At the lower end of a vertical aluminium stage, 44 x 30 mm, a piece must take the lift cylinder's rod and the shock absorber that ends the upward stroke. From the stage's centre, X across its 44 mm side and Y toward the slide behind, the stage offers four M5 threads at X ±17, Y ±8; the rod, M12 x 1.25, stands at X −55, Y 15 and pulls 517 N up or pushes 616 N down; the absorber, M14 x 1.5, points up at X −28, Y 52.5 and pushes back with about 1.1 kN at each stroke. A blade on the arm passes at X 37, and 300 pieces a year are needed.

Rod and absorber both stand off to one side, so a flat plate under the stage reaches to them. It is milled from 15 mm 6061-T6. That thickness gives the M12 thread more than one diameter of length and leaves the absorber room to be screwed up or down.

The outline follows the load from the stage to the two threads, with large radii, and ends at X 25, 12 mm clear of the passing blade.

The absorber bends the plate where it leaves the stage: 1,100 N x 37 mm = 41 N m. There 59 mm of width remains, less the 12 mm rod hole, which gives about 23 MPa.

Less the rod's upward pull, the same push pries the foot off the stage with about 1.2 kN on each of the two rear M5 screws, well within their clamping force. Their heads are sunk 6 mm. The piece is tumbled.

The model, in FreeCAD:

```python
"""Stage foot."""

import math

import FreeCAD as App
import Part
from FreeCAD import Vector

UP = Vector(0, 0, 1)
DOWN = Vector(0, 0, -1)


def grid(us, vs):
    return [(u, v) for u in us for v in vs]


def pair(apart, middle=0):
    return (middle - apart / 2, middle + apart / 2)


CLEAR = {3: 3.4, 4: 4.5, 5: 5.5, 6: 6.6, 8: 9, 10: 11}
SINK = {4: 8, 5: 10, 6: 11, 8: 15}
SHOCK_THREAD = (14, 1.5)
LIFT_THREAD = (12, 1.25)
GUIDE = {
    20: dict(rail_h=17.5, waist=14.6, screw=5, hole=6, head=9.5, sink=8.5, high=30, gap=4.6, wide=44, long=77.5, steel=50.5, along=36, across=32, deep=6),
    15: dict(rail_h=15, waist=11, screw=4, hole=4.5, head=7.5, sink=5.3, high=28, gap=4.3, wide=34, long=61.4, steel=39.4, along=26, across=26, deep=5),
}
FOOT_T = 19.5
COLUMN_H = 261
FLANGE_AT = Vector(0, 0, FOOT_T + COLUMN_H)
FLANGE_T = 14.5
BEAM_AT = FLANGE_AT + Vector(0, 0, FLANGE_T)
BEAM_H = 105
BEAM_TOP = BEAM_AT.z + BEAM_H
RAIL_SEAT = 1
CARRIAGE_AT = Vector(35, 0, BEAM_TOP - RAIL_SEAT + GUIDE[20]["high"])
CARRIAGE_T = 16
DECK_Z = CARRIAGE_AT.z + CARRIAGE_T
UPRIGHT_AT = Vector(CARRIAGE_AT.x, -15, DECK_Z)
CROSS_AT = Vector(0, UPRIGHT_AT.y, 603)
SLIDE_T = 15
SLIDE_AT = CROSS_AT + Vector(-470, -GUIDE[15]["high"] - SLIDE_T, 0)
SHOCK_Y = SLIDE_AT.y + SLIDE_T / 2
STAGE_W = 44
STAGE_D = 30
STAGE_AT = Vector(SLIDE_AT.x, SLIDE_AT.y - GUIDE[20]["high"] - STAGE_D / 2, 420)
STAGE_FOOT_SCREWS = grid(pair(34), pair(16))
STAGE_FOOT_T = 15
LIFT_AT = Vector(-525, -88, 510)
UP_SHOCK_X = -498


def prism(corners, span):
    """A profile of corners (u, v, radius), extruded along z."""
    points = [Vector(u, v, min(span)) for u, v, radius in corners]
    arcs = []
    for i, (u, v, radius) in enumerate(corners):
        corner = points[i]
        back = (points[i - 1] - corner).normalize()
        ahead = (points[(i + 1) % len(points)] - corner).normalize()
        half = back.getAngle(ahead) / 2
        reach = radius / math.tan(half)
        inward = (back + ahead).normalize()
        middle = corner + inward * (radius / math.sin(half) - radius)
        arcs.append((corner + back * reach, middle, corner + ahead * reach))
    edges = []
    for i, arc in enumerate(arcs):
        edges.append(Part.LineSegment(arcs[i - 1][2], arc[0]).toShape())
        edges.append(Part.Arc(*arc).toShape())
    return Part.Face(Part.Wire(edges)).extrude(Vector(0, 0, max(span) - min(span)))


def drilled(d, depth, places, way):
    return [Part.makeCylinder(d / 2, depth, place, way) for place in places]


def counterbored(size, depth, sink, places, way):
    return drilled(CLEAR[size], depth, places, way) + drilled(SINK[size], sink, places, way)


UP_SHOCK_SEAT = [Vector(UP_SHOCK_X - STAGE_AT.x, SHOCK_Y - STAGE_AT.y, 0)]
LIFT_ROD_SEAT = [Vector(LIFT_AT.x - STAGE_AT.x, LIFT_AT.y - STAGE_AT.y, 0)]


def make_stage_foot():
    x, y = STAGE_W / 2, STAGE_D / 2
    foot = prism([(x + 3, -y, 2), (x + 3, y, 2), (-13, y, 8), (-13, 67, 12), (-42, 67, 12), (-72, 28, 14), (-72, 2, 14), (-42, -y, 10)], (-STAGE_FOOT_T, 0))
    screws = [Vector(u, v, -STAGE_FOOT_T) for u, v in STAGE_FOOT_SCREWS]
    holes = counterbored(5, STAGE_FOOT_T, 6, screws, UP)
    holes += drilled(LIFT_THREAD[0], STAGE_FOOT_T, LIFT_ROD_SEAT, DOWN)
    holes += drilled(SHOCK_THREAD[0], STAGE_FOOT_T, UP_SHOCK_SEAT, DOWN)
    return foot.cut(holes).removeSplitter()


result = make_stage_foot()
Part.show(result)
```
